A motor arm pushes the top of this lever rearward, and its foot then pushes a catch forward. Datum: pivot, y to the rear, z up.

- Pivot: 2.95 mm journal, greased; 4.15 mm between side faces.
- Arm: turns about an upright axis at y = −8, 10.1 mm to one side. Its round nose has 4.1 mm radius, centred 10.8 mm out. It can push from z = 18.7 to 23.5. At 108° from straight ahead the lever must have turned 15°.
- Stop plate: z = 14.2 to 15.4, edges at y = −5.1 (rest) and 6.2 (at least 22° of swing).
- Spring: 0.5 mm wire, centred at y = −0.45, z = 8.5, pushes forward.
- Catch pad: upright, y = −9.3, z = −8 to −20; move it 3 mm against 3 N.
- Jam: 22 N at the top, 32 N at the foot.
- Room: z = −27 to 30.
- 200,000 a year, half for each side of the module.

Since half of these work on each side, I make the lever flat and symmetrical through its thickness, so one form serves both. A flat outline suits pressed and sintered steel, which gives the curved pushing face without machining. Only the 3 mm bore is reamed.

The thickness is 3.8 mm, so that the arm's nose still bears on the full face at the rear stop, where it pushes 1.4 mm to one side of the lever's middle. Strength does not set it: 7 mm above the pivot a jam gives only about 25 MPa.

The pushing face is a crown of 10 mm radius centred at z = 22.2. As the lever tilts, the contact sinks but stays on the arm's upright flank, so the arm is not lifted.

The upper part is 4.4 mm deep where it passes the plate, which gives 24° between the stops.

The toe lies 14.6 mm below the pivot and moves 3.5 mm in 15°. The heel is set back at 22°, so the toe leads throughout the stroke.

The part in CadQuery (millimetres):

```python
"""Lever."""

from math import acos, cos, degrees, radians, sin, sqrt, tan
import cadquery as cq

LEAD_IN = 0.3
WINDOW_FRONT = 2.9
PIVOT_Y = 8
BORE = 3
LEVER_T = 3.8
HUB_R, ARM_BLEND, TAIL_BLEND = 4.5, 3, 5
UPPER_W, UPPER_FROM = 4.4, 13  # the upper arm's depth in the window, and where it begins above the pivot
CROWN_R, CROWN_UP, CROWN_RISE, CROWN_BLEND = 10, 22.2, 1.2, 4  # the greased face that the cam pushes
TIP_L, TIP_R, TIP_LEAN = 28, 0.8, 10
TIP_BEVEL_W, TIP_BEVEL_L = 3, 0.6
TOE, TOE_R = (-9.2, -14.6), 0.8  # y and z from the pivot
HEEL, HEEL_R = (-4.9, -25.2), 1.8  # lies 22 degrees back from the toe, so that the toe leads all through the stroke
TAIL_BACK, TAIL_ROOT_ANGLE = (0, -15), -78  # the tail's rear edge
LEVER_EDGE, LEVER_LAND, LEVER_CHAMFER = 0.2, 0.15, 0.15


def polar(radius, angle):
    return radius * cos(radians(angle)), radius * sin(radians(angle))


REST_FACE = WINDOW_FRONT - PIVOT_Y
TIP_BACK = REST_FACE + UPPER_W
CROWN_AT = (REST_FACE - CROWN_RISE + CROWN_R, CROWN_UP)


def lever_outline():
    """The lever's outline about its pivot, at rest: the upper arm along +y, the crown that the cam pushes toward -x."""
    arm_root, tail_root = (TIP_BACK, sqrt(HUB_R**2 - TIP_BACK**2)), polar(HUB_R, TAIL_ROOT_ANGLE)
    under = acos(1 - CROWN_RISE / (CROWN_R + CROWN_BLEND))
    crown_top, crown_foot = (cq.Vector(*CROWN_AT) + cq.Vector(*polar(CROWN_R, 180 + angle)) for angle in (-TIP_LEAN, degrees(under)))
    blend_foot = (REST_FACE, CROWN_UP - (CROWN_R + CROWN_BLEND) * sin(under))
    crease = (crown_top.x + (TIP_L - TIP_BEVEL_L - crown_top.y) * tan(radians(TIP_LEAN)), TIP_L - TIP_BEVEL_L)
    tip_front, tip_back = (crease[0] + TIP_BEVEL_W, TIP_L), (TIP_BACK, TIP_L)
    wire = (
        cq.Workplane("XY")
        .moveTo(*arm_root)
        .lineTo(*tip_back)
        .lineTo(*tip_front)
        .lineTo(*crease)
        .lineTo(crown_top.x, crown_top.y)
        .radiusArc((crown_foot.x, crown_foot.y), -CROWN_R)
        .radiusArc(blend_foot, CROWN_BLEND)
        .lineTo(REST_FACE, UPPER_FROM)
        .tangentArcPoint(TOE, relative=False)
        .lineTo(*HEEL)
        .threePointArc(TAIL_BACK, tail_root)
        .threePointArc((HUB_R, 0), arm_root)
        .close()
        .val()
    )
    face = cq.Face.makeFromWires(wire)
    for corners, radius in (([arm_root], ARM_BLEND), ([tail_root], TAIL_BLEND), ([tip_front, tip_back], TIP_R), ([TOE], TOE_R), ([HEEL], HEEL_R)):
        vertices = [min(face.Vertices(), key=lambda v: (v.Center() - cq.Vector(*corner)).Length) for corner in corners]
        face = face.fillet2D(radius, vertices)
    return face.outerWire()


def make_lever_face(outline):
    """The lever's two raised faces: the punches leave a chamfer and a narrow land round each."""
    return (
        cq.Workplane("XY")
        .add(outline)
        .toPending()
        .offset2D(-LEVER_LAND)
        .extrude(LEVER_T)
        .translate((0, 0, -LEVER_T / 2))
        .faces("|Z")
        .edges()
        .chamfer(LEVER_CHAMFER)
    )


outline = lever_outline()
lever = (
    cq.Workplane("XY")
    .add(outline)
    .toPending()
    .extrude(LEVER_T - 2 * LEVER_EDGE)
    .translate((0, 0, LEVER_EDGE - LEVER_T / 2))
    .union(make_lever_face(outline))
)
for side in (">Z", "<Z"):
    lever = (
        lever.faces(side)
        .workplane(origin=(0, 0, 0))
        .cskHole(BORE, BORE + 2 * LEAD_IN, 90, depth=LEVER_T / 2)
    )

result = lever
```
